The last motor of a robot arm sticks out of the back of its tilting housing and must be shut in against sand and water. Measured back from the tilt axis, the housing ends at 68 mm in a round face of 168 mm with a 144 mm bore, 10 mm deep, and four M5 threads on a 156 mm circle; the motor ends at 135 mm and is 117 mm across its corners. As the housing tilts, anything further than 160 mm from the axis would hit the fork. We need 400 a year.

The cover is a round cup with a flange. I cast it in aluminium A356 and turn only the flange and spigot; the rest stays as cast and is painted.

The swing leaves little room. The end wall is 4.5 mm thick and stands 2.5 mm behind the motor, at 142 mm. The cup is only 129 mm across there, with a 6 mm radius on its edge, so its furthest point passes about 154 mm from the axis and clears the fork by 6 mm. Inside, the motor's corners have about 2 mm.

A spigot 9 mm long centres the cup in the housing. Its groove, 4 mm wide and 2.5 mm deep, holds an O-ring that seals on the bore, so the seal doesn't depend on how hard four small screws pull. The flange is 7 mm thick and ends flush with the housing.

The model, in CadQuery:

```python
"""Motor 6 cover."""

import cadquery as cq

CLEARANCE = 5.5       # M5, ISO 273, medium
LEAD = 0.8            # chamfer at the mouth of a fit
PLAY = 0.08           # a spigot is this much under its bore
GROOVE_DEEP = 2.5
GROOVE_WIDE = 4
TILT_BACK, TILT_RADIUS, CUP_SPIGOT = -68, 84, 144
CUP_HEAD = TILT_BACK - 7  # the screw heads bear here
CUP_LIP, CUP_RING_AT = TILT_BACK + 9, TILT_BACK + 4.5


def turned(profile):
    """Revolves corners (level, radius) about the X axis."""
    return cq.Workplane("XY").polyline(profile).close().revolve(360, (0, 0, 0), (1, 0, 0))


def rim(radius):
    """Picks the circular edges of that radius."""
    return lambda edge: edge.geomType() == "CIRCLE" and abs(edge.radius() - radius) < 0.01


spigot = CUP_SPIGOT / 2 + 3
cup_shell = (
    turned([
        (-137.5, 60.5),
        (-137.5, 0),
        (-142, 0),
        (-142, 64.5),
        (CUP_HEAD, 66),
        (CUP_HEAD, TILT_RADIUS - 0.2),
        (TILT_BACK + 3, TILT_RADIUS),
        (TILT_BACK + 3, spigot + 0.2),
        (CUP_LIP + 3, spigot),
        (CUP_LIP + 3, 62.5),
    ])
    .edges().filter(rim(60.5)).fillet(2)
    .edges().filter(rim(64.5)).fillet(6)
    .edges().filter(rim(66)).fillet(3)
    .edges().filter(rim(TILT_RADIUS - 0.2)).fillet(1)
)

spigot_radius = (CUP_SPIGOT - PLAY) / 2
cup_rim = turned([
    (TILT_BACK, TILT_RADIUS + 1),
    (TILT_BACK, spigot_radius),
    (CUP_LIP - LEAD, spigot_radius),
    (CUP_LIP, spigot_radius - LEAD),
    (CUP_LIP, 50),
    (CUP_LIP + 5, 50),
    (CUP_LIP + 5, TILT_RADIUS + 1),
])

cup_groove = (
    cq.Workplane("YZ", origin=(CUP_RING_AT - GROOVE_WIDE / 2, 0, 0))
    .circle(CUP_SPIGOT / 2)
    .circle(CUP_SPIGOT / 2 - GROOVE_DEEP)
    .extrude(GROOVE_WIDE)
)

screw_holes = (
    cq.Workplane("YZ", origin=(CUP_HEAD, 0, 0))
    .polarArray(78, 45, 360, 4)
    .circle(CLEARANCE / 2)
    .extrude(TILT_BACK - CUP_HEAD + 1)
)

result = cup_shell.cut(cup_rim).cut(cup_groove).cut(screw_holes)
```
